The thigh of a small walking robot is a gearbox between two parallel side plates, and we need the outer one, four a year. With the layshaft as zero and positions given rearward and upward in mm, it holds 6 mm flanged bushes for the layshaft and for the crank shaft at (9.2, -11.8), a 3 mm link pin at (-19, -16), a 4 mm pillar pilot at (11, 6), a 2 mm dowel at (-12, -6.2) and 3.5 mm hip post pilots at (-16.3, 37.8) and (12.5, 24.2). M2.5 screws enter at (-18.5, -4.2) and (-16.5, 30.8) and an M2 screw at (-18.5, 1.9), a 22 mm motor fixed to the other plate passes through at (-6.5, 17.4), and the loads are 200 N at a bush and 2.92 N m from the hip through its two posts.

Every interface is a hole square to one plane, so I make a flat plate of 1.5 mm 5052 aluminium, laser-cut. The laser is not accurate enough for shafts and pilots, so those holes are reamed; the screw holes stay as cut, with clearance.

The heaviest bush presses with 200 N / (6 x 1.5 mm) = 22 N/mm², which the sheet bears. The hip posts are 31.8 mm apart and take 92 N each, on pilots 1.3 mm long: 92 / (3.5 x 1.3) = 20 N/mm². Their holes fit the pilots closely, so this force does not rely on screw friction.

The outline is drawn tight round the outermost fixings, about 38 x 68 mm. The motor's hole is 22.4 mm, which clears the can by 0.2 mm all round; the narrowest strip left beside it, at the front edge, is 3.4 mm wide. As the plate is flat and plain on both faces, one cutting file serves left and right legs.

CAD program (build123d, mm):

```python
"""Outer thigh plate. x runs rearward and y upward; the layshaft, the brief's zero, lies at (10, 21.5)."""

import math
from build123d import *

SHEET = 1.5
M2, M25, M3 = 2.0, 2.5, 3.0
CLEAR = {M2: 2.2, M25: 2.7, M3: 3.4}


def polar(centre, radius, angle):
    return centre[0] + radius * math.cos(math.radians(angle)), centre[1] + radius * math.sin(math.radians(angle))


MODULE_1, PINION_1, WHEEL_1 = 0.3, 12, 52  # motor pinion and step wheel
MODULE_2, PINION_2, WHEEL_2 = 0.5, 12, 60  # step pinion and the wheel on the layshaft
MODULE_3, PINION_3, WHEEL_3 = 0.5, 12, 48  # layshaft and crank gear
CRANK_ANGLE, STEP_ANGLE, MOTOR_ANGLE = -52, 80, 182  # crank shaft and step axle as seen from the layshaft, the motor from the step axle
LAYSHAFT = (10, 21.5)
STEP = polar(LAYSHAFT, MODULE_2 * (PINION_2 + WHEEL_2) / 2, STEP_ANGLE)
MOTOR = polar(STEP, MODULE_1 * (PINION_1 + WHEEL_1) / 2, MOTOR_ANGLE)
MOTOR_D = 22
THIGH_FRONT = (-9, 5.5)
THIGH_REAR = polar(LAYSHAFT, MODULE_3 * (PINION_3 + WHEEL_3) / 2, CRANK_ANGLE)
PIN_D = 3
BEARING = (3, 6, 7.2)
BUSH_SEAT = BEARING[1]
DOWEL_D = 2
BLOCK_SCREW, BLOCK_SMALL_SCREW = (-8.5, 17.3), (-8.5, 23.4)
BLOCK_DOWEL = (-2, 15.3)
PILOT_D = 4
THIGH_SPACER, PILLAR = (-6.5, 52.3), (21, 27.5)
HIP_SPACERS = [(-6.3, 59.3), (22.5, 45.7), (-8.3, 31.3)]  # the last on the inner side only
HIP_PILOT_D = 3.5


def chained(corners):
    """A face from corners (start, middle, end) that are arcs or points, joined by straight lines."""
    edges = []
    for (start, middle, end), following in zip(corners, corners[1:] + corners[:1]):
        if (start - end).length > 1e-6:
            edges.append(Edge.make_three_point_arc(start, middle, end))
        if (end - following[0]).length > 1e-6:
            edges.append(Edge.make_line(end, following[0]))
    face = Face(Wire(edges))
    return face if face.normal_at().Z > 0 else -face


def wrapped(*circles):
    """An outline of tangents drawn anticlockwise round circles (centre, radius); a negative radius is a hollow."""
    normals = []
    for (p, r), (q, s) in zip(circles, circles[1:] + circles[:1]):
        normals.append(math.degrees(math.atan2(q[1] - p[1], q[0] - p[0]) - math.acos((r - s) / math.dist(p, q))))
    corners = []
    for (p, r), a, b in zip(circles, normals[-1:] + normals[:-1], normals):
        sweep = (b - a) % 360 if r > 0 else -((a - b) % 360)
        corners.append(tuple(Vector(*polar(p, r, a + sweep * k / 2)) for k in range(3)))
    return chained(corners)


def holes(d, points):
    return [Face(Wire.make_circle(d / 2, Plane(origin=(*p, 0)))) for p in points]


THIGH_CHIN = ((-2.5, 4.5), 10)
own_holes = holes(BUSH_SEAT, [LAYSHAFT]) + holes(MOTOR_D + 0.4, [MOTOR])

with BuildPart() as plate:
    extrude(wrapped((HIP_SPACERS[0], 3.4), ((-8.3, 20), 4), THIGH_CHIN, ((20.8, 2), 5), ((21.8, 46.3), 4.2)), amount=SHEET)
    extrude(holes(CLEAR[M25], [THIGH_SPACER, BLOCK_SCREW]) + holes(CLEAR[M2], [BLOCK_SMALL_SCREW]) + holes(HIP_PILOT_D, HIP_SPACERS[:2]), amount=SHEET, mode=Mode.SUBTRACT)
    extrude(holes(PIN_D, [THIGH_FRONT]) + holes(BUSH_SEAT, [THIGH_REAR]) + holes(PILOT_D, [PILLAR]) + holes(DOWEL_D, [BLOCK_DOWEL]) + own_holes, amount=SHEET, mode=Mode.SUBTRACT)

result = plate.part
```
